This part holds the inner end of a drone's arm down in its cradle, and can be loosened to change the arm.

The datum is the tube's axis, at the middle of the cradle's 44 mm length. The tube is 40 mm outside, with a 3.1 mm hole in its top at the datum. The cradle holds the lower half; its top face is 0.5 mm below the axis and has M3 threads 16 mm each way along the tube and 24.5 mm each way across. The part is lowered in through a 56 mm wide mouth. A plate closes the cradle 24 mm above the axis, with holes over the screws and over the tube's hole.

The rotor lifts with up to 147 N, 702 mm outboard of the datum. The tube must neither turn nor pull out. 2,400 a year, outdoors, in chemical spray.

The rotor's lift puts 147 x 0.702 = 103 N m into the clamp. Between screw rows 32 mm apart that is 3.2 kN on the outer pair, or 1.6 kN a screw. The ears are therefore 9.5 mm deep, so that they do not bend as the screws pull.

The section is the same all along, so I extrude it in 6061, saw it to 44 mm and drill it in a jig. It is a half ring with a 3.5 mm wall over the tube. Its crown reaches 23.5 mm, which leaves 0.5 mm under the plate. Across the ears it measures 55.4 mm and passes the 56 mm mouth.

The ears start 0.5 mm above the axis. With the cradle's 0.5 mm this leaves a 1 mm gap, so the screws squeeze the tube before the faces can meet.

An M3 thread in the crown takes a short screw whose tip enters the tube's hole. It stops the tube from turning or sliding out.

The model, in CadQuery:

```python
"""Root cap."""

import math

import cadquery as cq

TUBE_D = 40
CLEAR = {3: 3.4, 4: 4.5, 5: 5.5, 6: 6.6}
SADDLE_LENGTH = 44
SADDLE_SCREW_X = 16
CLAMP_SCREW_Y = 24.5
SADDLE_MOUTH = 28
CAP_EAR = 9.5
CLAMP_GAP = 0.5
CLAMP_SCREWS = [(sx * SADDLE_SCREW_X, sy * CLAMP_SCREW_Y) for sx in (-1, 1) for sy in (-1, 1)]
ROOT_CAP_R = TUBE_D / 2 + 3.5


def root_cap_section():
    ear_x = SADDLE_MOUTH - 0.3
    ear_top = CLAMP_GAP + CAP_EAR
    bore_x = math.sqrt((TUBE_D / 2) ** 2 - CLAMP_GAP**2)
    crown_x = math.sqrt(ROOT_CAP_R**2 - ear_top**2)
    return (
        cq.Workplane("YZ")
        .moveTo(bore_x, CLAMP_GAP)
        .lineTo(ear_x, CLAMP_GAP)
        .lineTo(ear_x, ear_top)
        .lineTo(crown_x, ear_top)
        .threePointArc((0, ROOT_CAP_R), (-crown_x, ear_top))
        .lineTo(-ear_x, ear_top)
        .lineTo(-ear_x, CLAMP_GAP)
        .lineTo(-bore_x, CLAMP_GAP)
        .threePointArc((0, TUBE_D / 2), (bore_x, CLAMP_GAP))
        .close()
    )


cap = (
    root_cap_section()
    .extrude(SADDLE_LENGTH / 2, both=True)
    .edges("|X")
    .fillet(0.5)
    .copyWorkplane(cq.Workplane("XY", origin=(0, 0, ROOT_CAP_R)))
    .pushPoints(CLAMP_SCREWS)
    .hole(CLEAR[3])
    .pushPoints([(0, 0)])
    .hole(3)
)

result = cap
```
